This 846 mm beam carries the rail, belt and end housings of a linear axis; 1,500 are needed a year. Heights are from its underside and offsets from mid-width. The rail is 42 mm wide, centred at +25, with its underside at 74.5; 14 pairs of M4 screws, 60 mm apart along and 24 across, reach 10.6 mm below it, and the slide above bears 6,890 N, down or sideways. A 30 mm belt is centred at -25: its upper run lies at 69.1 to 72.5, its lower at 30.7 to 34.1. A belt clamp, 33.6 mm wide from 59.5 to 74.2, travels with the upper run, and its 22 mm neck rises out of the top. At each end three M6 screws enter 16.5 mm at height 7.5, offsets 0 and ±41, and two 6 mm dowels enter 10 mm at height 33, offsets ±49.5. The bed uses size 8 slot nuts at ±20, or clamps that hook into a groove in each side, open from 15.5 to 21. Position switches for 8 mm slots sit in both upper shoulders, two rows to a side.

The section is the same all along, so I extrude it in 6063-T6, 115 x 76.5 mm, and saw it to length. That also gives the closed belt chamber and the hollow cavities.

The rail seat is milled 2 mm down to 74.5, which leaves a straight shoulder on the belt side to locate the rail. The deck under it is 12 mm thick, enough for the 10.6 mm of M4 screw.

The trough is 35.2 mm wide with its floor at 58.5, so the clamp has 0.8 mm at each side and 1 mm below. Its mouth is 27.5 mm: the neck passes, but the lips overlap the 30 mm belt and keep it in. The lower run has a chamber 37 x 10.5 mm.

Three 5 mm ports in the section are already the M6 tapping size, so they need only tapping, 20 mm deep. The dowel holes are 6.1 mm, for a free fit. Two slots underneath take the bed's nuts.

The model, in CadQuery:

```python
"""Profile."""

import math
import cadquery as cq

STROKE = 600
STROKE_MARGIN = 23                      # slide end to housing at the end of the working stroke
SLIDE_L = 200
PROFILE_L = STROKE + SLIDE_L + 2 * STROKE_MARGIN
RAIL_Y, BELT_Y = 25, -25
LEAD_IN = 0.5
DRILL_POINT = 140
TAP_DRILL = {4: 3.3, 5: 4.2, 6: 5, 8: 6.8}
PROFILE_W, PROFILE_H = 115, 76.5
EDGE_R, CAVITY_R, SLOT_R = 1, 2.5, 0.5
WALL_H, SHOULDER_H, SHOULDER_R, DECK_W = 54, 74, 50, 94
SWITCH_SLOTS = (9.5, 18.3)              # along the shoulder; 8 mm slot switches
SWITCH_MOUTH, SWITCH_W, SWITCH_LIP, SWITCH_DEPTH = 5.2, 6.4, 1.6, 4.8
GROOVE_Z, GROOVE_MOUTH, GROOVE_DEPTH, GROOVE_LIP, GROOVE_HOOK = 15.5, 5.5, 5, 2, 2      # for mounting clamps
NUT_SLOT_Y, NUT_MOUTH, NUT_LIP, NUT_W, NUT_DEPTH = 20, 8.2, 4.5, 20, 12.3               # size 8 slot nuts
TROUGH_MOUTH, TROUGH_LIP = 27.5, 1.5
TROUGH_W, TROUGH_FLOOR = 35.2, 58.5     # about 0.8 clear of the belt clamps
RETURN_W, RETURN_Z = 37, (27.5, 38)     # chamber of the belt's lower run
OUTER_WALL, WEB, FLOOR_Z, HAUNCH = 4.5, 3, 15.5, 6              # stiffening cavities
CEILING_Z = TROUGH_FLOOR - WEB
TIE_PITCH = 41
TIE_Z = 7.5
TIE_THREAD = 20
DOWEL_D = 6
DOWEL_Y = 49.5
DOWEL_Z = 33
DOWEL_PLAY = 0.1
DOWEL_BOSS = 7
DOWEL_HOLE = 12
RAIL_W, RAIL_H, RAIL_SEAT_Z = 42, 15, 74.5
RAIL_ROWS, RAIL_PITCH, RAIL_PAIRS = 24, 60, 14                  # M4 rail screws
SEAT_T = 12                             # tapped deck under the rail
WINDOW_Z = sum(RETURN_Z) / 2
TIE_Y = [-TIE_PITCH, 0, TIE_PITCH]


def point_length(d):
    return d / 2 / math.tan(math.radians(DRILL_POINT / 2))


def blind_hole(d, depth, lead_in):
    """A drilled hole from z = 0 down, with its point and its lead-in."""
    points = [(0, 0), (d / 2 + lead_in, 0), (d / 2, -lead_in), (d / 2, -depth), (0, -depth - point_length(d))]
    return cq.Workplane("XZ").polyline(points).close().revolve(360, (0, 0, 0), (0, 1, 0))


# the shoulder arc, from the top of the wall to the deck
RUN, RISE = (DECK_W - PROFILE_W) / 2, SHOULDER_H - WALL_H
SHOULDER_SWEEP = 2 * math.asin(math.hypot(RUN, RISE) / 2 / SHOULDER_R)
SHOULDER_START = math.atan2(RISE, RUN) - SHOULDER_SWEEP / 2


def shoulder(along):
    """The y, z and direction (in degrees) at a length along the shoulder."""
    turn = SHOULDER_START + along / SHOULDER_R
    y = PROFILE_W / 2 + SHOULDER_R * (math.sin(turn) - math.sin(SHOULDER_START))
    z = WALL_H - SHOULDER_R * (math.cos(turn) - math.cos(SHOULDER_START))
    return y, z, math.degrees(turn)


def section_plane():
    return cq.Workplane("YZ", origin=(-PROFILE_L / 2, 0, 0))


def bar(y, z, w, h, r=0):
    """A full-length bar centred on y and z, with rounded edges."""
    body = cq.Workplane("XY").box(PROFILE_L, w, h)
    if r:
        body = body.edges("|X").fillet(r)
    return body.translate((0, y, z))


half, inner = PROFILE_W / 2, PROFILE_W / 2 - OUTER_WALL
spine = BELT_Y + RETURN_W / 2

profile = (
    section_plane()
    .moveTo(0, 0)
    .lineTo(half, 0)
    .lineTo(half, WALL_H)
    .threePointArc(shoulder(SHOULDER_R * SHOULDER_SWEEP / 2)[:2], (DECK_W / 2, SHOULDER_H))
    .lineTo(DECK_W / 2, PROFILE_H)
    .lineTo(0, PROFILE_H)
    .close()
    .extrude(PROFILE_L)
    .edges(">Y and <Z")
    .fillet(EDGE_R)
)

# switch slots, square to the shoulder
switch_slot = bar(0, 0, SWITCH_MOUTH, SWITCH_DEPTH + SWITCH_LIP).union(
    bar(0, (SWITCH_LIP + SWITCH_DEPTH) / 2, SWITCH_W, SWITCH_DEPTH - SWITCH_LIP, EDGE_R)
)
for along in SWITCH_SLOTS:
    y, z, angle = shoulder(along)
    profile = profile.cut(switch_slot.rotate((0, 0, 0), (1, 0, 0), angle).translate((0, y, z)))

# hooked groove for mounting clamps
profile = profile.cut(bar(half, GROOVE_Z + GROOVE_MOUTH / 2, 2 * GROOVE_DEPTH, GROOVE_MOUTH, SLOT_R))
profile = profile.cut(
    bar(half - (GROOVE_DEPTH + GROOVE_LIP) / 2, GROOVE_Z, GROOVE_DEPTH - GROOVE_LIP, 2 * GROOVE_HOOK, EDGE_R)
)

# nut slot
profile = profile.cut(bar(NUT_SLOT_Y, 0, NUT_MOUTH, 2 * NUT_LIP + 2))
profile = profile.cut(bar(NUT_SLOT_Y, (NUT_LIP + NUT_DEPTH) / 2, NUT_W, NUT_DEPTH - NUT_LIP, CAVITY_R))

profile = profile.union(profile.mirror("XZ"))

# belt trough, with lips over the belt's edges
profile = profile.cut(
    bar(BELT_Y, (TROUGH_FLOOR + PROFILE_H - TROUGH_LIP) / 2, TROUGH_W, PROFILE_H - TROUGH_LIP - TROUGH_FLOOR, SLOT_R)
)
profile = profile.cut(bar(BELT_Y, PROFILE_H, TROUGH_MOUTH, 4 * TROUGH_LIP))
profile = profile.cut(bar(BELT_Y, WINDOW_Z, RETURN_W, RETURN_Z[1] - RETURN_Z[0], EDGE_R))

# stiffening cavities
low, boss, deck = inner - GROOVE_DEPTH, DOWEL_Y - DOWEL_BOSS, RAIL_SEAT_Z - SEAT_T
haunch = CEILING_Z - HAUNCH
cavities = [
    [(spine + WEB, FLOOR_Z), (RAIL_Y - WEB / 2, FLOOR_Z), (RAIL_Y - WEB / 2, deck), (spine + WEB, deck)],
    [(RAIL_Y + WEB / 2, FLOOR_Z), (boss, FLOOR_Z), (boss, DOWEL_Z + DOWEL_BOSS), (inner, DOWEL_Z + DOWEL_BOSS), (inner, haunch),
     (inner - (deck - haunch), deck), (RAIL_Y + WEB / 2, deck)],
    [(-inner, RETURN_Z[1] + WEB), (spine, RETURN_Z[1] + WEB), (spine, CEILING_Z), (HAUNCH - inner, CEILING_Z), (-inner, haunch)],
    [(-low, FLOOR_Z), (spine, FLOOR_Z), (spine, RETURN_Z[0] - WEB), (-low, RETURN_Z[0] - WEB)],
]
for points in cavities:
    profile = profile.cut(section_plane().polyline(points).close().extrude(PROFILE_L).edges("|X").fillet(CAVITY_R))

# ports for the housings' screws
profile = profile.cut(
    section_plane().pushPoints([(y, TIE_Z) for y in TIE_Y]).circle(TAP_DRILL[6] / 2).extrude(PROFILE_L)
)

# rail seat, with a datum shoulder on the belt side
profile = profile.cut(
    cq.Workplane("XY", origin=(0, RAIL_Y - RAIL_W / 2, RAIL_SEAT_Z))
    .box(PROFILE_L, PROFILE_W / 2, RAIL_H, centered=(True, False, False))
)
profile = (
    profile.copyWorkplane(cq.Workplane("XY", origin=(0, RAIL_Y, RAIL_SEAT_Z)))
    .rarray(RAIL_PITCH, RAIL_ROWS, RAIL_PAIRS, 2)
    .hole(4, SEAT_T)
)

dowel_hole = blind_hole(DOWEL_D + DOWEL_PLAY, DOWEL_HOLE, LEAD_IN).val()
for end in (-1, 1):
    end_plane = cq.Plane(origin=(end * PROFILE_L / 2, 0, 0), xDir=(0, end, 0), normal=(end, 0, 0))
    profile = (
        profile.copyWorkplane(cq.Workplane(end_plane))
        .pushPoints([(y, TIE_Z) for y in TIE_Y])
        .hole(6, TIE_THREAD)
    )
    profile = (
        profile.copyWorkplane(cq.Workplane(end_plane))
        .pushPoints([(-DOWEL_Y, DOWEL_Z), (DOWEL_Y, DOWEL_Z)])
        .cutEach(lambda loc: dowel_hole.moved(loc), True)
    )

result = profile
```
